This is the iron of a spring-applied holding brake: its coil pulls a steel armature back against six springs. From its rear face, which rests on a housing wall in a 52.2 mm seat, the armature stands 18.2 forward with the brake on, and the stroke is 0.1. The springs are 3.9 across, 13.7 long in place and push 24.7 N each. A coil 26.1 inside, 39.9 outside and 14.25 long must be potted in, with its leads leaving at the top. Three M2.5 screws from behind and three from the front, with 4.5 mm spacers, meet it on a 45 circle at 30°, 150° and 270°. A 14 mm shaft passes through. A bearing 28 across sits behind: its outer ring is clamped against the rear face, and its inner ring, 17.1 across, turns and must not touch it. 20,000 a year.

The body must conduct flux and has a deep ring groove, so it is pressed and sintered from soft-magnetic iron powder. Then it is drilled, tapped and ground to 18.1 long, which leaves the 0.1 stroke.

The groove is 26 to 40 across and 14.5 deep, over a floor of 3.6. With a 17 bore, the inner pole has 304 mm². At 0.92 T it pulls 102 N, and the same flux across the outer ring adds about 45 N, which balances the springs' 148 N. The floor carries a similar 0.95 T.

The springs stand in pockets of 4.2, 13.6 deep, on a 46 circle. That centres them in the outer ring, with 0.9 of iron on each side. Screw holes run right through between them and are tapped from both ends. A 4 mm slot at the top lets the leads out, and a relief 0.5 deep clears the bearing's inner ring.

The model, in build123d:

```python
"""Magnet body. z = 0 is the front face, toward the armature, and z runs to the rear face at 18.1; y is up."""

from math import cos, radians, sin
from build123d import *

SIDE = 60
HALF = SIDE / 2
THREAD = {2: (0.4, 1.6, 2.4), 2.5: (0.45, 2.05, 2.9), 3: (0.5, 2.5, 3.4), 4: (0.7, 3.3, 4.5)}
TAP_ROOM = 2  # drilled beyond the thread
REAR_BEARING_AT = 119.5
BRAKE_D, BRAKE_CIRCLE, BRAKE_SCREW, BRAKE_THREAD, AIR_GAP = 52.2, 45, 2.5, 7, 0.1
FIXED_AT = 93.5
FIXED_T = 1.8
DISC_AT = FIXED_AT + FIXED_T
DISC_T = 3.2
ARMATURE_AT = DISC_AT + DISC_T
ARMATURE_T = 2.8
BODY_AT = ARMATURE_AT + ARMATURE_T + AIR_GAP
BODY_L, BODY_BORE, GROOVE_ID, GROOVE_OD, GROOVE_H, LEAD_SLOT_W = REAR_BEARING_AT - BODY_AT, 17, 26, 40, 14.5, 4
BODY_RELIEF_D, BODY_RELIEF_H = 19, 0.5  # clears the bearing's inner ring
BRAKE_SCREW_ANGLE, SPRINGS, SPRING_CIRCLE = 30, 6, 46
SPRING_FITTED = 13.7
SPRING_POCKET_D = 4.2


def polar(radius, angle):
    return radius * cos(radians(angle)), radius * sin(radians(angle))


def around(circle, count, start=0):
    return [polar(circle / 2, start + k * 360 / count) for k in range(count)]


BRAKE_HOLES = around(BRAKE_CIRCLE, 3, BRAKE_SCREW_ANGLE)
SPRING_POCKETS = around(SPRING_CIRCLE, SPRINGS)


def annulus(bore, outside, z=0.0):
    with BuildSketch(Plane.XY.offset(z)) as ring:
        Circle(outside / 2)
        if bore:
            Circle(bore / 2, mode=Mode.SUBTRACT)
    return ring.sketch


def drafted(sketch, amount, angle, end_radius=0.0):
    """A sketch extruded with draft: it narrows as it leaves its plane, and its far end may be rounded."""
    with BuildPart() as prisms:
        for face in sketch.faces():
            way = face.normal_at() * amount
            with BuildPart() as prism:
                extrude(face, amount)
                draft([side for side in prism.faces() if abs(side.normal_at().dot(way)) < 0.01], Plane(face.center(), z_dir=way), angle)
                if end_radius:
                    fillet(prism.faces().sort_by(Axis((0, 0, 0), way))[-1].edges(), end_radius)
    return prisms.part


def tapped(size, depth, room=TAP_ROOM):
    """A blind tapped hole at each of the current locations."""
    Hole(size / 2, depth)
    Hole(THREAD[size][1] / 2, depth + room)


BODY_D = BRAKE_D - 0.2
SPRING_POCKET_H = SPRING_FITTED - AIR_GAP


def coil_groove():
    """The groove for the coil, with the slot for its leads."""
    with BuildSketch() as groove:
        Circle(GROOVE_OD / 2)
        Rectangle(LEAD_SLOT_W, HALF, align=(Align.CENTER, Align.MIN))
        Circle(GROOVE_ID / 2, mode=Mode.SUBTRACT)
    return groove.sketch


def magnet_body_blank(stock=0.0):
    """The body before it is drilled; stock is what is left to grind on each face, here none."""
    with BuildPart() as blank:
        extrude(annulus(BODY_BORE, BODY_D, -stock), BODY_L + 2 * stock)
        extrude(coil_groove(), GROOVE_H, both=True, mode=Mode.SUBTRACT)
        add(drafted(annulus(0, BODY_RELIEF_D, BODY_L - BODY_RELIEF_H), 2 * BODY_RELIEF_H, -10), mode=Mode.SUBTRACT)
    return blank.part


with BuildPart() as body:
    add(magnet_body_blank())
    with Locations(*SPRING_POCKETS):
        Hole(SPRING_POCKET_D / 2, SPRING_POCKET_H)
    with Locations(*[(*spot, face) for spot in BRAKE_HOLES for face in (0, BODY_L)]):
        tapped(BRAKE_SCREW, BRAKE_THREAD, BODY_L / 2 - BRAKE_THREAD)

result = body.part
```
